Please design the plate that closes the arm joint of a 0.38 kg quadcopter and carries its electronics. It lies on four arms 4 mm thick, which run out along the diagonals.

From the centre, each arm has M3 bolts at 25.5 and 33.5 mm. They come up from below and end 3.75 mm above the arms. They must find their thread here, since the pilot undoes them from below and has no hand free to hold a nut. The boards stand above on four M2 screws on a 20 mm square. A cable tie, 2.5 x 1 mm, must be drawn round the right-hand edge at mid-length to hold an aerial.

Each motor lifts 3.3 N at 100 mm from the centre. The sheet must not give conductive dust when cut. Quantity: 2,000 a year.

The bolts need a fixed thread, so eight 4.2 mm holes take M3 press nuts, whose serrated shanks bite into the sheet. The plate is 2 mm phenolic laminate, routed, which keeps conductive dust out of the shop.

Thrust levers the arm about its inner bolt and pushes this plate up at the outer one with 3.3 x 74.5 / 8 = 31 N. A lobe over each arm takes that; it is 11 mm wide and ends 38 mm from the centre. A 6.3 mm nut flange on the outer bolt still has 1.3 mm of sheet beyond it.

Between the lobes the sides curve in to a 35 mm waist. Behind each side waist runs a curved slot 2.5 mm wide. The tie goes through the right one and round the 4.3 mm strip outside it. The left slot matches, so the plate can go on either way round. Four 2.2 mm holes pass the board screws.

The part in build123d (millimetres):

```python
"""Upper plate."""

import math
from build123d import *

SIDES = (1, -1)
M2_CLEAR = 2.2
PRESS_NUT_HOLE = 4.2
ARM_ANGLES = (225, 315, 45, 135)  # front right, front left, rear left, rear right
PLATE_T = 2
ARM_BOLTS = (25.5, 33.5)
LOBE_END, LOBE_W, LOBE_R, WAIST_R = 38, 11, 4, 23.5
WIRE_SLOT_X, WIRE_SLOT_W, WIRE_SLOT_ARC = 12, 2.5, 17
STACK = 20
STACK_POSTS = [(sx * STACK / 2, sy * STACK / 2) for sx in SIDES for sy in SIDES]


def polar(along, across, angle):
    """A point given along and across a line from the origin."""
    c, s = math.cos(math.radians(angle)), math.sin(math.radians(angle))
    return along * c - across * s, along * s + across * c


def outline(corners):
    """A face through corners (x, y, radius)."""
    with BuildSketch() as face:
        Polygon(*[c[:2] for c in corners], align=None)
        for x, y, radius in corners:
            if radius:
                fillet(face.vertices().sort_by_distance((x, y, 0))[0], radius)
    return face.sketch


def lobe(angle):
    """The end of a centre plate over one arm's root."""
    return [(*polar(LOBE_END, s * LOBE_W / 2, angle), LOBE_R) for s in (-1, 1)]


WAIST = LOBE_W / math.sqrt(2)
WAIST_X = WAIST + WAIST_R * (math.sqrt(2) - 1)
BOLTS = [polar(u, 0, a) for a in ARM_ANGLES for u in ARM_BOLTS]

corners = [c for a in range(0, 360, 90) for c in [(*polar(WAIST, 0, a), WAIST_R), *lobe(a + 45)]]
centre = WAIST_X + WAIST_R
with BuildPart() as plate:
    extrude(outline(corners), PLATE_T)
    for s in SIDES:  # slots that follow the waist
        with BuildSketch():
            with BuildLine(mode=Mode.PRIVATE) as path:
                CenterArc((s * centre, 0), centre - WIRE_SLOT_X, 90 + s * 90 - WIRE_SLOT_ARC, 2 * WIRE_SLOT_ARC)
            SlotArc(path.wire(), WIRE_SLOT_W)
        extrude(amount=PLATE_T, both=True, mode=Mode.SUBTRACT)
    with Locations(*BOLTS):
        Hole(PRESS_NUT_HOLE / 2)
    with Locations(*STACK_POSTS):
        Hole(M2_CLEAR / 2)

result = plate.part
```
